A robot's left lower leg is a flat metal link, 20 mm thick. Shells give it the shape of a human calf, so that a suit fits over it. This part is the outer half of the upper shell; one is needed a year.

Datum: the knee axis, along x (outward); y back, z up. The halves meet at x 0. The link's edges have M3 threads at x 6: in front at y −51 (z −62, −85), y −54 (z −108, −131) and y −57 (z −158, −181); behind at y 40 (z −108, −181).

The knee bends from 0 to 100°, and the thigh's link, also within x ±10, then swings down behind the joint. The knee's own shell leaves a round space of 57 mm radius about the axis. The shin's shell begins at z −210. The calf should be about 110 mm wide at the top and 100 lower down. Hands and fabric are the only loads.

A free-form skin for a single robot is a case for printing: sintered PA12, painted, with a 2.5 mm wall. At the front of the step under the calf, near z −200, the wall slants and thins to about 1.5 mm; that still prints soundly, but it is the skin's weakest place.

The top is a crown of 54 mm radius about the knee axis. It turns inside the knee's shell with 3 mm between them. A slot reaches 11.5 mm out from the seam and runs from the crown down to z −34, open to the back. The thigh's link passes through it with 1.5 mm to spare at full bend.

The skin is curved but the link's edges are flat, so flat pads are built inside along the seam. Eight screws go in from outside through 3.4 mm holes. Their heads sit in 6.4 mm pockets on a floor 2 mm thick, below the surface.

The edge stays 0.2 mm short of the seam plane, so the halves never hold each other off the link. The shell ends at z −209.6, just clear of the shin's.

The model, in CadQuery:

```python
"""Outer calf shell."""

import math
import cadquery as cq

SHIN = 415
CLEAR = {3: 3.4}
WALL, SEAM, SEAM_PITCH, SEAM_PAD, SEAM_FLOOR, RAIL_END = 2.5, 0.4, 12, 24, 2, 6
SHIN_ROWS = [(-54, -54, 54, 56, 2.8), (12, -54, 54, 56, 2.8), (60, -56, 50, 52, 3.2), (150, -62, 46, 50, 3.6), (194, -64, 45, 49, 3.6), (210, -50, 45, 48, 2.8), (240, -48, 45, 47, 2.6), (396, -41, 40, 41, 2.3)]
SHIN_START = 54
CALF_RAILS = [(-51, (62, 85)), (-54, (108, 131)), (-57, (158, 181)), (40, (108, 181))]
CALF_END = 210  # the lower leg's shells part at the step under the calf to fit the printer
SHELL_SLOT = 11.5


def section(x, y0, y1, half, n, side):
    """The outline across the leg, x down it: y0 to y1 deep, half wide. n: 2 an ellipse, 3 full. Only what lies beyond side."""
    y, deep, high = (y0 + y1) / 2, (y1 - y0) / 2, half - side
    fine = []
    for k in range(401):
        t = k * math.pi / 400
        out = math.sin(t) ** (2 / n) if 0 < k < 400 else 0
        fine.append(cq.Vector(side + high * out, y + deep * math.copysign(abs(math.cos(t)) ** (2 / n), math.cos(t)), -x))
    run = [0]
    for a, b in zip(fine, fine[1:]):
        run.append(run[-1] + (b - a).Length)
    points, i = [fine[0]], 0
    for k in range(1, 12):
        s = run[-1] * k / 12
        while run[i + 1] <= s:
            i += 1
        points.append(fine[i] + (fine[i + 1] - fine[i]) * ((s - run[i]) / (run[i + 1] - run[i])))
    points.append(fine[-1])
    speed = run[-1] / 12
    curve = cq.Edge.makeSpline(points, tangents=[cq.Vector(speed, 0, 0), cq.Vector(-speed, 0, 0)], parameters=list(range(13)), scale=False)
    return cq.Wire.assembleEdges([curve, cq.Edge.makeLine(fine[-1], fine[0])])


def closed_end(row, depth):
    """Rows that close an end over depth with a barrel."""
    x, y0, y1, half, n = row
    y = (y0 + y1) / 2
    rows = []
    for f in (0.12, 0.2, 0.3, 0.4, 0.5, 0.6, 0.7, 0.8, 0.87, 0.93, 0.97, 0.99, 1):
        fz = 1 - (1 - f) ** 2 * 0.45
        rows.append((x + depth * (1 - math.sqrt(1 - f * f)), y + (y0 - y) * f, y + (y1 - y) * f, half * fz, n))
    return rows


def even(rows, step):
    """Rows at even steps, on curves that pass through the given ones and never overshoot them."""
    steps = [math.hypot(b[0] - a[0], max(abs(v - u) for u, v in zip(a[1:4], b[1:4]))) for a, b in zip(rows, rows[1:])]
    rates = [[(v - u) / h for u, v in zip(a, b)] for a, b, h in zip(rows, rows[1:], steps)]
    slopes = [rates[0], *([2 * p * q / (p + q) if p * q > 0 else 0 for p, q in zip(a, b)] for a, b in zip(rates, rates[1:])), rates[-1]]
    out, count = [], round(sum(steps) / step)
    for i in range(count):
        s, k = i * sum(steps) / (count - 1), 0
        while k < len(steps) - 1 and s > steps[k]:
            s, k = s - steps[k], k + 1
        t, h = s / steps[k], steps[k]
        out.append([(1 + 2 * t) * (1 - t) ** 2 * a + t * (1 - t) ** 2 * h * p + t * t * (3 - 2 * t) * b + t * t * (t - 1) * h * q for a, b, p, q in zip(rows[k], rows[k + 1], slopes[k], slopes[k + 1])])
    return out


def skin(rows, wall=0, step=9):
    """A smooth solid through rows, on one side of the seam; with wall, the room inside it, which runs past the open end."""
    if wall:
        near = [(rows[max(k - 1, 0)], rows[min(k + 1, len(rows) - 1)]) for k in range(len(rows))]
        rows = [(r[0], *(r[i] + way * wall * math.hypot(1, (b[i] - a[i]) / (b[0] - a[0])) for i, way in ((1, 1), (2, -1), (3, -1))), r[4]) for r, (a, b) in zip(rows, near)]
        rows[0] = (rows[0][0] + wall, *rows[0][1:])
        rows[-1] = (rows[-1][0] + 1, *rows[-1][1:])
    rows = closed_end(rows[0], SHIN_START - wall) + rows[1:]
    side = -1 if wall else SEAM / 2
    return cq.Workplane(obj=cq.Solid.makeLoft([section(*row, side) for row in even(rows, step)]))


def make_outer_calf_shell():
    # a flat pad inside under each run of seam screws
    room = skin(SHIN_ROWS, WALL)
    for y, pairs in CALF_RAILS:
        pad = cq.Workplane("XY").box(SEAM_PAD, 30, pairs[-1] - pairs[0] + 2 * RAIL_END - 2, centered=False)
        room = room.cut(pad.translate((-SEAM_PAD / 2, y if y > 0 else y - 30, 1 - pairs[-1] - RAIL_END)))
    shell = skin(SHIN_ROWS).cut(room)

    # seam screw seats, facing out
    for y, pairs in CALF_RAILS:
        for z in pairs:
            spot = cq.Workplane(cq.Plane(origin=(SEAM_PITCH / 2, y, -z), xDir=(1, 0, 0), normal=(0, math.copysign(1, y), 0)))
            shell = shell.cut(spot.workplane(offset=-1).circle(CLEAR[3] / 2).extrude(SEAM_FLOOR + 1))
            shell = shell.cut(spot.workplane(offset=SEAM_FLOOR).circle(3.2).extrude(14 - SEAM_FLOOR))

    slot = cq.Workplane("XY").box(2 * SHELL_SLOT, 122, 114, centered=False).translate((-SHELL_SLOT, -42, -34))
    below = cq.Workplane("XY").box(1000, 200, SHIN + SEAM - CALF_END, centered=False).translate((-500, -100, -SHIN))
    return shell.cut(slot).cut(below)


result = make_outer_calf_shell()
```
